Four arms of a drone fold by hand. Your part joins such an arm to its pivot. Datum: the pivot's axis, midway between two plates at z = ±11; the arm lies along x.

The pivot is a fixed 5 mm metal pin. The arm is a tube, 16 mm outside and 14 mm inside, which starts at x = 5 and has a vertical 3 mm cross hole at x = 12. A wave washer, 10 mm across, lies under the upper plate and needs 0.7 mm. Three leads, 1.8 mm each, leave the tube and pass the pin on one side. A clip that holds the arm open begins at 18.5 mm from the pivot, and the part must swing past it, through 56 degrees.

The rotor lifts 16 N at x = 317.5 and the clip holds the tube down at x = 35, so your part presses on the lower plate with 128 N. Wet, salty. 600 a year.

A round seat, a cross bore and a passage for leads meet in one small block. That would need slides in a mould; at 600 a year I print it in PA12 and ream only the pivot's bore, to 5.05 mm.

The body is an eight-sided block, 21.6 x 20.6 mm, round a 16.2 mm seat, which leaves room for adhesive and, behind the mouth, at least 2.2 mm of wall. Its end is rounded to a radius of 18.3 mm about the pivot, so it swings past the clip. A cone leads the tube in, and a 3 mm hole takes a pin through both.

At the pivot the block splits into two lugs, 5 mm thick. The leads come out between them and pass the pin.

Below, a round boss of 10 mm reaches the lower plate and takes the 128 N: over 58 mm² that is 2.2 MPa. Above, 0.7 mm stays free for the washer, which takes up the play.

The model, in CadQuery:

```python
"""Fold socket. The pivot is the z axis, and the tube runs along +x."""

import cadquery as cq

PLATE_GAP = 22
SOCKET, SOCKET_FROM, SOCKET_R, SOCKET_SEAT, SOCKET_LUG, SOCKET_HEEL = (21.6, 20.6), 3.5, 18.3, 5, 5, 12.5
PIVOT_BORE, WAVE_WASHER = 5.05, (5.3, 10, 0.5)  # the washer holds the socket down on the lower plate
CROSS_PIN_X = 12
CROSS_PIN_D = 3
TUBE_D = 16
TUBE_WALL = 1

half = SOCKET[1] / 2
socket = (
    cq.Workplane("YZ")
    .workplane(offset=SOCKET_FROM)
    .rect(*SOCKET)
    .extrude(SOCKET_R)
    .edges("|X")
    .chamfer((SOCKET[0] - SOCKET_HEEL) / 2)
    .intersect(cq.Workplane("XY").cylinder(PLATE_GAP, SOCKET_R))  # swings past the clip that holds the arm open
)
for z in (half - SOCKET_LUG, -half):
    socket = socket.union(
        cq.Workplane("XY", origin=(SOCKET_FROM / 2, 0, z))
        .slot2D(SOCKET_FROM + SOCKET_HEEL, SOCKET_HEEL)
        .extrude(SOCKET_LUG)
    )
socket = socket.union(
    cq.Workplane("XY")
    .workplane(offset=-half)
    .circle(WAVE_WASHER[1] / 2)  # bears on the lower plate
    .extrude(half - PLATE_GAP / 2)
)

socket = socket.cut(
    cq.Workplane("YZ").workplane(offset=SOCKET_SEAT).circle(TUBE_D / 2 + 0.1).extrude(SOCKET_R)
)
lead_in = cq.Solid.makeCone(
    TUBE_D / 2, TUBE_D / 2 + 0.7, 3, pnt=cq.Vector(SOCKET_R - 3, 0, 0), dir=cq.Vector(1, 0, 0)
)
socket = socket.cut(cq.Workplane(obj=lead_in))
socket = socket.cut(
    cq.Workplane("YZ")
    .workplane(offset=SOCKET_FROM)
    .ellipse(TUBE_D / 2 - TUBE_WALL, half - SOCKET_LUG - 0.3)  # the leads come out between the lugs
    .extrude(SOCKET_R)
)
socket = socket.cut(cq.Workplane("XY").circle(PIVOT_BORE / 2).extrude(PLATE_GAP, both=True))
socket = socket.cut(
    cq.Workplane("XY").center(CROSS_PIN_X, 0).circle(CROSS_PIN_D / 2).extrude(PLATE_GAP, both=True)
)

result = socket
```
